This case hangs inside a star lamp and holds its cells, timer and light string. Datum: middle of the cell bay, on the underside; y to the head, z to the lid.

- Three AA cells (14.5 x 50.5 mm) along y, at x -16, 0, 16, z 8.65.
- Contact plates 0.4 thick, 10 high, backs at y ±28.85, barbed ends. Head: 29.8 wide at x 8, 13.8 at x -16. Foot: the same at x -8 and 16. Spring load 5 N; wires at x ±20.
- Board 45 x 13 mm, underside z 6.2, centre y 37.35; screws 2.2 mm at x ±13.5, tips at z 1.7. Switch lever 2 x 1.5, travel 4, through the underside at y 40.95.
- Lid seats at z 16.5; barbs 6 wide reach 0.9 under the side walls at y 2, z 12.2.
- Two 0.4 mm string wires enter at y 41.85 and run round sides and foot.
- Hangs head up on a 1.2 mm cord, 10 N.
- Within 60 x 90 x 20 mm with lid. 20,000 a year.

So many seats in one small case, 20,000 times a year, call for injection moulding. Clear PP lets light past and is tough enough for a snap lid. A two-plate tool without slides keeps it cheap, so every feature opens toward the lid or the floor.

- **Walls:** 1.8 mm outside and 1.5 mm in the floor, with 1 degree of draft. This thins the partition from 1.5 mm at its foot to 1.0 mm at the top.
- **Contacts:** slotted posts hold the plates' ends, with a 2 mm web between neighbouring slots. Gaps in the partition pass the wires, and a groove in the foot wall clears the solder.
- **Board:** two bosses with 1.75 mm pilot holes give the screws 4.5 mm of thread.
- **Lid:** recesses open from below leave ledges 1 mm deep for the barbs.
- **String:** an open notch, 1.2 mm wide at its foot, stops a knot inside. Five cleats with a 1.4 mm gap hold the wires.
- **Hanging:** a 4 mm eye runs the full depth at the head. Its two sides see 10 / (2 x 1.36 x 16.5) = 0.2 MPa.

The part in FreeCAD (millimetres):

```python
"""Battery box."""

import FreeCAD as App
import Part
from FreeCAD import Vector
from math import radians, tan

CELL_D, CELL_L = 14.3, 50.3  # AA cell, IEC LR6: the bays take 14.5 x 50.5
PITCH = 16
STRIP, PLATE_H, SLOT_PLAY = 0.4, 10, 0.2
SPRING_L = 6
DIMPLE_H = 0.6
WALL, OUTER_WALL, DRAFT = 1.5, 1.8, 1
POST_WEB, POST_W, POST_L = 2, 4.4, 1.6
ROOM_W, BAY_L, HEAD_L = 46.8, CELL_L + SPRING_L + DIMPLE_H + 2 * STRIP, 14
BOX_W, BOX_L, BOX_H, BOX_R = ROOM_W + 2 * OUTER_WALL, BAY_L + WALL + HEAD_L + 2 * OUTER_WALL, 16.5, 2
BOX_Y, HEAD_Y, CELL_Z = (HEAD_L + WALL) / 2, BAY_L / 2 + WALL + HEAD_L / 2, WALL + CELL_D / 2  # middles of box, board room and cells
RIB, RIB_L, RIB_H = 1, 36, 6
GAP_X, GAP_W = 20, 3  # gaps in the partition for the plus and minus wires
GROOVE = 1  # in the foot wall, for the solder behind the minus contact
EYE, EYE_Y = 4, BOX_Y + BOX_L / 2 + 2.3
LEDGE, LEDGE_W, LEDGE_Y, LEDGE_Z = 1, 8, 2, 12.5
CLEAT_W, CLEAT_T, CLEAT_GAP, CLEAT_H, CLEAT_Z, CLEAT_PITCH = 4, 1.2, 1.3, 5, 2.8, 50  # hold the LED string on the walls
EXIT_W, EXIT_Y = 1.2, HEAD_Y + 4.5  # open notch for the string's leads
BOARD_Z = 6.2
SCREW_X = 13.5
BOSS_D = 5
PILOT = 1.75
PILOT_L = 5.2
SWITCH_Y = 3.6
LEVER_X = 2
LEVER_Y = 1.5
SWITCH_RUN = 4


def box_half_width(z):
    return BOX_W / 2 + z * tan(radians(DRAFT))


def plate_width(bays):
    return bays * PITCH - POST_WEB - SLOT_PLAY


def rounded_rect(centre, width, length, radius=0):
    x, y = width / 2 - radius, length / 2 - radius
    corners = [centre + Vector(*p) for p in ((x, y, 0), (-x, y, 0), (-x, -y, 0), (x, -y, 0))]
    if not radius:
        return Part.makePolygon(corners + corners[:1])
    arcs = [
        Part.makeCircle(radius, corner, Vector(0, 0, 1), 90 * i, 90 * (i + 1))
        for i, corner in enumerate(corners)
    ]
    edges = []
    for arc, following in zip(arcs, arcs[1:] + arcs[:1]):
        edges += [arc, Part.makeLine(arc.Vertexes[-1].Point, following.Vertexes[0].Point)]
    return Part.Wire(edges)


def drafted_block(centre, width, length, height, draft=DRAFT, radius=0):
    """Narrows from the given rectangle, upward or, with a negative height, downward."""
    inset = abs(height) * tan(radians(draft))
    start = rounded_rect(centre, width, length, radius)
    end = rounded_rect(
        centre + Vector(0, 0, height),
        width - 2 * inset,
        length - 2 * inset,
        radius - inset if radius else 0,
    )
    return Part.makeLoft([start, end], True, True)


def moved(shape, place):
    shape = shape.copy()
    shape.Placement = place.multiply(shape.Placement)
    return shape


def cleat_places():
    """On the outside of both sides and of the foot, x pointing outward."""
    up = Vector(0, 0, 1)
    out = App.Placement(Vector(box_half_width(CLEAT_Z), 0, CLEAT_Z), App.Rotation())
    sides = [
        App.Placement(Vector(0, LEDGE_Y + k * CLEAT_PITCH / 2, 0), App.Rotation(up, turn))
        for k in (1, -1)
        for turn in (0, 180)
    ]
    foot = App.Placement(Vector(0, BOX_Y - (BOX_L - BOX_W) / 2, 0), App.Rotation(up, -90))
    return [place.multiply(out) for place in (*sides, foot)]


def core_blades():
    """Room above the cleats, through which the mould forms them, and the notch for the leads."""
    depth = BOX_H - CLEAT_Z
    flare = 2 * depth * tan(radians(DRAFT))
    blade = drafted_block(
        Vector(CLEAT_W / 2 - 0.1, 0, depth),
        CLEAT_W + flare,
        CLEAT_W + 2 * CLEAT_T + flare,
        -depth,
    )
    notch = drafted_block(Vector(BOX_W / 2, EXIT_Y, BOX_H), 3 * OUTER_WALL, EXIT_W + flare, -depth)
    return [notch] + [moved(blade, place) for place in cleat_places()]


slope = tan(radians(DRAFT))
flare, depth = 2 * BOX_H * slope, BOX_H - WALL

# body, and the eye at its head
case = drafted_block(Vector(0, BOX_Y, BOX_H), BOX_W + flare, BOX_L + flare, -BOX_H, radius=BOX_R)
case = case.makeFillet(1, [e for e in case.Edges if e.CenterOfMass.z < 0.01])
case = case.fuse(
    drafted_block(
        Vector(0, EYE_Y - WALL / 2, BOX_H),
        EYE + 2 * WALL,
        EYE + 3 * WALL,
        -BOX_H,
        DRAFT / 2,
        EYE / 2 + 1,
    )
)
case = case.cut(Part.makeCone(EYE / 2, EYE / 2 - BOX_H * slope / 2, BOX_H, Vector(0, EYE_Y, 0)))

for y, length in ((0, BAY_L), (HEAD_Y, HEAD_L)):  # cell bay and board room
    room = drafted_block(
        Vector(0, y, BOX_H), ROOM_W + 2 * depth * slope, length + 2 * depth * slope, -depth
    )
    room = room.makeFillet(WALL / 3, [e for e in room.Edges if e.CenterOfMass.z < BOX_H - 0.01])
    case = case.cut(room)

# ribs between the cells
for x in (-PITCH / 2, PITCH / 2):
    case = case.fuse(drafted_block(Vector(x, 0, WALL), RIB, RIB_L, RIB_H, DRAFT / 2))

for end in (1, -1):  # slotted posts hold a bridge and a single contact at each end
    post_y = end * (BAY_L - POST_L + WALL / 2) / 2
    post_h = CELL_Z + PLATE_H / 2 - WALL
    side_x = (3 * PITCH - POST_W / 2) / 2
    for x, width in ((-end * PITCH / 2, POST_W), (-side_x, POST_W / 2), (side_x, POST_W / 2)):
        case = case.fuse(
            drafted_block(Vector(x, post_y, WALL), width, POST_L + WALL / 2, post_h, DRAFT / 2)
        )
    for x, bays in ((PITCH / 2, 2), (-PITCH, 1)):
        case = case.cut(
            drafted_block(
                Vector(end * x, end * (BAY_L - STRIP - SLOT_PLAY) / 2, CELL_Z + PLATE_H / 2),
                plate_width(bays) + SLOT_PLAY + PLATE_H * slope,
                STRIP + SLOT_PLAY + PLATE_H * slope,
                -PLATE_H,
                DRAFT / 2,
            )
        )

# gaps in the partition
for x in (-GAP_X, GAP_X):
    case = case.cut(drafted_block(Vector(x, (BAY_L + WALL) / 2, BOX_H), GAP_W, WALL + 1, -depth))

# groove behind the minus contact's solder hole
case = case.cut(
    drafted_block(
        Vector(GAP_X, -BAY_L / 2, BOX_H), GAP_W, 2 * (GROOVE + depth * slope), WALL + 1 - BOX_H
    )
)

# screw bosses
for x in (-SCREW_X, SCREW_X):
    boss_h = BOARD_Z - WALL
    case = case.fuse(
        Part.makeCone(BOSS_D / 2, BOSS_D / 2 - boss_h * slope, boss_h, Vector(x, HEAD_Y, WALL))
    )
    case = case.cut(
        Part.makeCone(
            PILOT / 2,
            PILOT / 2 - PILOT_L * slope / 2,
            PILOT_L,
            Vector(x, HEAD_Y, BOARD_Z),
            Vector(0, 0, -1),
        )
    )

# slot for the switch lever
lever_slot = rounded_rect(
    Vector(0, HEAD_Y + SWITCH_Y, 0), LEVER_X + SWITCH_RUN + 1, LEVER_Y + 1, 0.4
)
case = case.cut(Part.Face(lever_slot).extrude(Vector(0, 0, WALL)))

# recesses under the lid's ledges
for x in (-BOX_W / 2 - LEDGE, BOX_W / 2 + LEDGE):
    case = case.cut(drafted_block(Vector(x, LEDGE_Y, 0), 4 * LEDGE, LEDGE_W, LEDGE_Z))

for blade in core_blades():
    case = case.cut(blade)

# cleats: a foot and a finger
cleat_foot = drafted_block(Vector(CLEAT_GAP / 2, 0, 0), CLEAT_GAP + 2 * CLEAT_T, CLEAT_W, -WALL)
cleat_finger = drafted_block(Vector(CLEAT_GAP + CLEAT_T / 2, 0, 0), CLEAT_T, CLEAT_W, CLEAT_H)
cleat = cleat_foot.fuse(cleat_finger)
for place in cleat_places():
    case = case.fuse(moved(cleat, place))

result = case.removeSplitter()
Part.show(result)
```
